A cooling fan draws air into each end of a vacuum pump. Its opening needs a cover that keeps fingers out and lets air through. Distances are from the end face of the housing.
- Housing: a round barrel, 136 mm outside and 130 mm inside at its end.
- Two 3.4 mm radial holes in the barrel, front and rear, 4.5 mm in from the end, for 2.9 mm tapping screws.
- Fan: 116 mm diameter, its face 13 mm inside. The shaft's end is 9 mm inside.
- No gap may be wider than 8 mm.
- The cover may stand out 15 mm at most and must come off for service.
- Ambient -5 to 40 °C, with some vibration.
- Quantity: 20,000 a year.

A grille with many openings, 20,000 times a year, is a job for injection moulding. PA6-GF30 is stiff enough for thin bars and holds tapping screws.

Six rings, 2.2 mm wide at 7.5 mm pitch, leave gaps of 5.3 mm, and 5.5 mm next to the rim. That is under the limit and still leaves most of the opening free. Eight spokes, 3.2 mm wide, tie the rings to a 24 mm disc in front of the shaft's end.

The rim lies on the barrel's end and matches its 136 mm outside; it stands out only 4 mm. A 3 mm skirt of 129.6 mm diameter centres the guard in the 130 mm bore. Two lugs reach 8.5 mm inside, short of the fan's face at 13 mm, and hold the radial screws in 2.3 mm holes. Bars, spokes and lugs are drafted along the axis, so only the two screw holes need slides.

CAD program (CadQuery, mm):

```python
"""Fan guard. Its rim lies on the barrel's end (z = 0); a skirt and two screw lugs reach inside."""

import cadquery as cq

DRAFT = 1
CORE_DRAFT = 2
BARREL_R, BARREL_WALL = 68, 3
CASE_OUT = 132
GUARD_SCREW_X = 127.5
GUARD_T, GUARD_PITCH, GUARD_BAR, GUARD_SPOKE = 4, 7.5, 2.2, 3.2  # grille


def turned(*outline):
    """A solid of revolution about z from (radius, z) corners."""
    return cq.Workplane("XZ").polyline(outline).close().revolve(360, (0, 0, 0), (0, 1, 0))


skirt, screw = BARREL_R - BARREL_WALL - 0.2, GUARD_SCREW_X - CASE_OUT
guard = (
    turned((skirt - 2.4, 0), (skirt - 2.2, -3), (skirt - 0.2, -3), (skirt, 0), (BARREL_R, 0), (BARREL_R - 0.1, GUARD_T), (skirt - 0.6, GUARD_T))
    .faces(">Z")
    .edges(cq.selectors.RadiusNthSelector(-1))
    .fillet(1.2)
)
guard = guard.union(cq.Workplane("XY").circle(24 / 2).extrude(3, taper=CORE_DRAFT))
for r in [skirt - 1.5 - k * GUARD_PITCH for k in range(1, 7)]:
    guard = guard.union(
        turned((r - GUARD_BAR / 2, 0), (r + GUARD_BAR / 2, 0), (r + GUARD_BAR / 2 - 0.1, 3), (r - GUARD_BAR / 2 + 0.1, 3))
    )
guard = guard.union(
    cq.Workplane("XY")
    .polarArray(skirt / 2 + 5, 0, 360, 8)
    .rect(skirt - 10, GUARD_SPOKE)
    .extrude(GUARD_T, taper=CORE_DRAFT)
)
for way, height in ((1, 2), (-1, 8.5)):
    guard = guard.union(
        cq.Workplane(cq.Plane((0, 0, 0), (1, 0, 0), (0, 0, way)))
        .pushPoints([(0, -(skirt - 3.3)), (0, skirt - 3.3)])
        .rect(6.4, 6.4)
        .extrude(height, taper=DRAFT)
    )
guard = guard.cut(cq.Workplane("XZ", origin=(0, 0, screw)).circle(2.3 / 2).extrude(skirt, both=True))

result = guard
```
